Carry a spray gun on the tool flange of a painting robot, of which we build 300 a year. The gun clamps on a steel rod, 16 mm thick and 126 mm long, with an M8 thread in one end.

Datum: the flange's face and axis. The flange follows ISO 9409-1-40-4-M6: 50 mm across, four M6 threads on a 40 mm circle, a 25 mm centring recess, and a 6 mm pin hole 20 mm from the axis. The rod lies parallel to the face, 125 mm out, and crosses the axis. Its threaded end face is 36 mm to one side, square to the direction of the pin hole. The gun's body fills the rod from 24 to 56 mm from that end.

Gun, hose and a sudden stop together pull with up to 100 N in any direction. Paint and thinner get everywhere, and the part is scraped clean. After removal it must go back in the same place.

A single bent strip reaches from the flange to the rod's end and leaves the gun free near the axis. I use 8 mm stainless 304, cut by laser and bent once. It needs no paint, so thinner and scrapers can't spoil it.

The foot is a 54 mm disc with four 6.6 mm screw holes. A reamed 16 mm hole in its centre takes a pressed spigot for the flange's recess, and a reamed 6 mm hole takes a dowel. These two put the bracket back in the same place; the screws only clamp.

The leg is 24 mm wide, and its inner face lies 36 mm from the axis, where the rod's end seats. A 9 mm hole 125 mm out takes the M8 screw, and the end is rounded about it. Pulled across its thickness, the leg sees 100 N × 121 mm on 256 mm³, about 47 MPa, and gives by 0.3 mm. The bend's inside radius equals the thickness.

The part in CadQuery (millimetres):

```python
"""Gun bracket."""

import math
import cadquery as cq

CLEARANCE = {3: 3.4, 4: 4.5, 5: 5.5, 6: 6.6, 8: 9, 10: 11, 12: 13.5}
TOOL_D = 50
TOOL_CIRCLE = 40
TOOL_PIN = 6
BRACKET_Y = 36
BRACKET_W = 24
BRACKET_L = 125
BRACKET_T = 8
SPIGOT = (16, 5)


def polar(r, angle, x=0, y=0):
    return (x + r * math.cos(math.radians(angle)), y + r * math.sin(math.radians(angle)))


def ring(count, circle, start=0):
    return [polar(circle / 2, start + 360 * k / count) for k in range(count)]


def quarter_bend(plane, width, radius, sheet):
    """A quarter bend of the sheet about the plane's normal, from its x to its y."""
    outer = radius + sheet
    return (
        cq.Workplane(plane)
        .moveTo(radius, 0)
        .lineTo(outer, 0)
        .threePointArc(polar(outer, 45), (0, outer))
        .lineTo(0, radius)
        .threePointArc(polar(radius, 45), (radius, 0))
        .close()
        .extrude(width)
    )


BRACKET_PINS = [(0, 0, SPIGOT[0]), (0, TOOL_CIRCLE / 2, TOOL_PIN)]  # reamed for the spigot and the dowel that place it on the flange


def gun_bracket_foot():
    foot = (
        cq.Workplane("XY")
        .circle(TOOL_D / 2 + 2)
        .extrude(BRACKET_T)
        .union(
            cq.Workplane("XY").box(
                BRACKET_Y - BRACKET_T, BRACKET_W, BRACKET_T, centered=(False, True, False)
            )
        )
        .pushPoints(ring(4, TOOL_CIRCLE, 45))
        .circle(CLEARANCE[6] / 2)
        .cutBlind(BRACKET_T)
    )
    for x, y, d in BRACKET_PINS:
        foot = foot.pushPoints([(x, y)]).circle(d / 2).cutBlind(BRACKET_T)
    return foot


def gun_bracket_leg():
    """The bracket's leg; its x runs away from the flange."""
    return (
        cq.Workplane(cq.Plane((BRACKET_Y, 0, 0), (0, 0, 1), (1, 0, 0)))
        .moveTo(2 * BRACKET_T, -BRACKET_W / 2)
        .lineTo(BRACKET_L, -BRACKET_W / 2)
        .threePointArc((BRACKET_L + BRACKET_W / 2, 0), (BRACKET_L, BRACKET_W / 2))
        .lineTo(2 * BRACKET_T, BRACKET_W / 2)
        .close()
        .extrude(BRACKET_T)
        .pushPoints([(BRACKET_L, 0)])
        .circle(CLEARANCE[8] / 2)
        .cutBlind(BRACKET_T)
    )


bend_plane = cq.Plane((BRACKET_Y - BRACKET_T, -BRACKET_W / 2, 2 * BRACKET_T), (1, 0, 0), (0, 1, 0))

result = (
    gun_bracket_foot()
    .union(quarter_bend(bend_plane, BRACKET_W, BRACKET_T, BRACKET_T))
    .union(gun_bracket_leg())
)
```
